The boxed speaker of a handheld tutor, 25×15 mm, plays through a field of 1 mm holes in the case, 15.7×7.3 mm overall and centred on it. Its diaphragm opens in a round-ended 18×8 mm window, and its face sits 0.35 mm from a 22×12 mm mesh that covers the holes, and whose adhesive rim seals its weave against sideways leaks; pads behind press the box down. Something must seal that gap all round, so that sound leaves the case and doesn't leak into it toward the microphone, and must stop the box from buzzing against the wall. Plan for 50,000 a year.

What seals here is steady squeeze over an unbroken band. The ring is soft polyurethane foam with fine cells, 0.5 mm thick when free and 0.35 mm in place, so it is squeezed by 30%. A coarse, open foam would let sound through its own pores.

Outside it matches the mesh, 22 × 12 mm, and the 18 × 8 mm window leaves a band 2 mm wide on every side. That window is as large as the speaker's own and clears the field of holes by 1.1 mm at the ends and 0.3 mm along the sides, so no hole is covered. The soft ring also keeps the hard box off the hard wall, which stops the buzz. It is flat, so a steel-rule die cuts it from sheet.

The part in OpenSCAD (millimetres):

```openscad
// Speaker gasket.

$fn = 96;

SPEAKER_CORNER = 2;
SPEAKER_WINDOW = [18, 8];
SPEAKER_SEAL = [22, 12];
SEAL_T = 0.5;

module rounded_rectangle(size, corner) {
    offset(r = corner)
        square([size[0] - 2 * corner, size[1] - 2 * corner], center = true);
}

linear_extrude(height = SEAL_T)
    difference() {
        rounded_rectangle(SPEAKER_SEAL, SPEAKER_CORNER);
        rounded_rectangle(SPEAKER_WINDOW, SPEAKER_CORNER);
    }
```
